- Function: the moving half of an oven door's hinge. It joins the door's left side to an upright pin and lets the door swing 120° or more.
- Datum: the pin's axis, and heights from the pin's lower end. The pin is 8 mm in diameter and 254 mm long.
- The fixed half has knuckles at heights 0 to 20.5, 72.1 to 122.1 and 173.7 to 223.7 mm. The door's weight rests on them. They reach 6.3 mm from the axis towards the door.
- The door's side is a flat steel face 6.75 mm from the axis. It runs from 3.15 mm in front of the axis to 21.85 mm behind it, and is 1.5 mm thick.
- Load: a door of about 31 N, with its centre 139 mm from the axis.
- Used indoors.
- One per oven, 500 a year.

A plain curled leaf would put the door's side 6.15 mm from the pin's axis, but the fixed knuckles reach 6.3 mm and would rub. I therefore set the leaf out by 0.6 mm with a shallow 20° swage, which leaves 0.45 mm.

- It is 2 mm DC01, laser cut, swaged and curled, then powder coated on the door. This mild steel takes the tight curl and welds to the door.
- The curls have an 8.3 mm bore, for 0.3 mm of play on the pin.
- Three knuckles, at 20.5 to 71.3, 122.1 to 172.9 and 223.7 to 254 mm, sit on the fixed ones with 0.8 mm free above the lower two.
- The notches end 7 mm behind the axis. Beyond them a full-height strip, 14 mm wide, takes the welds.
- The door pulls on the top knuckle with 31 × 139 / 193 = 22 N. At the notch's root this gives 22 × 7 / (30 × 2² / 6) = 8 MPa, which is very little.

The part in FreeCAD (millimetres):

```python
"""Door leaf."""

import FreeCAD as App
import Part
from FreeCAD import Vector
from math import cos, radians, sin, tan

LEAF_T, PIN_D, PIN_PLAY, CURL, LEAF_ROOT, LEAF_W = 2, 8, 0.3, 300, 7, 21
SWAGE, SWAGE_ANGLE = 0.6, 20  # sets the door clear of the frame's knuckles
HINGE_L = 254
KNUCKLE = 50.8
FIRST_KNUCKLE = 20.5
KNUCKLE_R = (PIN_D + PIN_PLAY) / 2 + LEAF_T


def polar(r, angle):
    return Vector(r * cos(radians(angle)), r * sin(radians(angle)), 0)


def arc(centre, r, start, end):
    points = [centre + polar(r, a) for a in (start, (start + end) / 2, end)]
    return Part.Arc(*points).toShape()


def notch_knuckles(leaf):
    """Takes away every second knuckle. The door's knuckles rest on the frame's, with play above them."""
    ends = [0] + [FIRST_KNUCKLE + k * KNUCKLE for k in range(5)] + [HINGE_L]
    for low, high in zip(ends[::2], ends[1::2]):
        corner = Vector(-LEAF_ROOT, -LEAF_ROOT, low)
        leaf = leaf.cut(Part.makeBox(2 * LEAF_ROOT, 2 * LEAF_ROOT, high - low, corner))
    return leaf


# Centre line of the sheet: from the curl's end along the swage, then up the leaf
root, x = polar(KNUCKLE_R - LEAF_T / 2, -SWAGE_ANGLE), KNUCKLE_R + SWAGE - LEAF_T / 2
corner_y = root.y + (x - root.x) / tan(radians(SWAGE_ANGLE))

# The bend has an inside radius of LEAF_T
bend_r = 1.5 * LEAF_T
bend = Vector(x - bend_r, corner_y + bend_r * tan(radians(SWAGE_ANGLE / 2)), 0)

pin = Vector(0, 0, 0)
inner_r, outer_r = KNUCKLE_R - LEAF_T, KNUCKLE_R
inner_end = Vector(x - LEAF_T / 2, LEAF_W, 0)
outer_end = Vector(x + LEAF_T / 2, LEAF_W, 0)

section = Part.Wire([
    arc(pin, inner_r, -CURL, -SWAGE_ANGLE),
    Part.makeLine(polar(inner_r, -SWAGE_ANGLE), bend + polar(LEAF_T, -SWAGE_ANGLE)),
    arc(bend, LEAF_T, -SWAGE_ANGLE, 0),
    Part.makeLine(bend + polar(LEAF_T, 0), inner_end),
    Part.makeLine(inner_end, outer_end),
    Part.makeLine(outer_end, bend + polar(2 * LEAF_T, 0)),
    arc(bend, 2 * LEAF_T, 0, -SWAGE_ANGLE),
    Part.makeLine(bend + polar(2 * LEAF_T, -SWAGE_ANGLE), polar(outer_r, -SWAGE_ANGLE)),
    arc(pin, outer_r, -SWAGE_ANGLE, -CURL),
    Part.makeLine(polar(outer_r, -CURL), polar(inner_r, -CURL)),
])
leaf = Part.Face(section).extrude(Vector(0, 0, HINGE_L))

result = notch_knuckles(leaf)
Part.show(result)
```
